To let a robot's column turn a little more than once round, its end stop must slide. The slider runs in a covered trough, 80.3 mm wide and 44.3 deep; the 15 mm cover has a slot 60 wide. From the trough's floor and middle, a dog on the column arrives at heights above 63, bears from 72 up, and pushes the slider up to 95 mm either way; other turning parts pass above 100. At each end the slider carries a steel crush tube, 35 mm outside, 5 thick and 85 long, on the line 22 above the floor, whose free end must stand 110 from the middle. In a crash one tube folds by 48 mm at 167 kN, and the slider must pass that force on from the dog. It works dry, among dust. Build 200 a year, plus spares.

The load path is short and brutal, so I mill the slider in one piece from quenched and tempered 42CrMo4 and blacken it. A foot 80 x 104 x 44 mm fills the trough with 0.3 mm of play, and a round post rises from it to 90 mm, well into the dog's path.

The post is 54 mm thick, which leaves 3 mm to the slot on each side. The dog bears about 37 mm above its root: 167 kN x 37 / 15,460 mm³ = 400 MPa, within this steel's yield. A 3 mm radius eases the corner.

Each tube is bonded into a socket 5 mm deep, so that it can't slip sideways as it folds. The sockets open from a 60 mm web, which puts the free ends at 110 mm. Cheeks 14 mm thick run on for 22 mm beside each tube: they lengthen the guide and leave 52 mm for the folds. The crushed tube is still 32 mm long, so the cheeks never strike first.

The part in FreeCAD (millimetres):

```python
"""Drag stop."""

import math
import FreeCAD as App
import Part
from FreeCAD import Vector

LEAD = 0.6  # lead-in chamfer
DRAG_FOOT, DRAG_POST, DRAG_ROOT = (80, 104, 44), (54, 90), 3  # width, length, height; diameter, height; radius at the post's root
DRAG_WEB, DRAG_JAW, DRAG_SOCKET = 60, 52, 5  # between the tubes; width of the room in which each folds; depth of its socket
CRUSH_TUBE = (35, 5, 80)
GLUE_GAP = 0.1


def drag_cut():
    """A round face, cut down to the foot around the post, with a lead-in on the post."""
    r, island, z0, z1 = 136 / 2, DRAG_POST[0] / 2, DRAG_FOOT[2], DRAG_POST[1]
    start, end = Vector(island + DRAG_ROOT, 0, z0), Vector(island, 0, z0 + DRAG_ROOT)
    bend = DRAG_ROOT * (1 - math.sqrt(0.5))
    sides = Part.makePolygon([
        start,
        Vector(r, 0, z0),
        Vector(r, 0, z1),
        Vector(island - LEAD, 0, z1),
        Vector(island, 0, z1 - LEAD),
        end,
    ])
    root = Part.Arc(end, Vector(island + bend, 0, z0 + bend), start).toShape()
    profile = Part.Face(Part.Wire(sides.Edges + [root]))
    return profile.revolve(Vector(0, 0, 0), Vector(0, 0, 1), 360)


def drag_block():
    width, length = DRAG_FOOT[:2]
    return Part.makeBox(width, length, DRAG_POST[1], Vector(-width / 2, -length / 2, 0))


slider = drag_block().cut(drag_cut())

room_depth = (DRAG_FOOT[1] - DRAG_WEB) / 2
room_height = DRAG_FOOT[2] + 24
for side in (-1, 1):
    y = DRAG_WEB / 2 if side > 0 else -DRAG_FOOT[1] / 2
    room = Part.makeBox(DRAG_JAW, room_depth, room_height, Vector(-DRAG_JAW / 2, y, (DRAG_FOOT[2] - room_height) / 2))
    socket = Part.makeCylinder(
        CRUSH_TUBE[0] / 2 + GLUE_GAP,
        DRAG_SOCKET,
        Vector(0, side * (DRAG_WEB / 2 - DRAG_SOCKET), DRAG_FOOT[2] / 2),
        Vector(0, side, 0),
    )
    slider = slider.cut(room).cut(socket)

result = slider
Part.show(result)
```
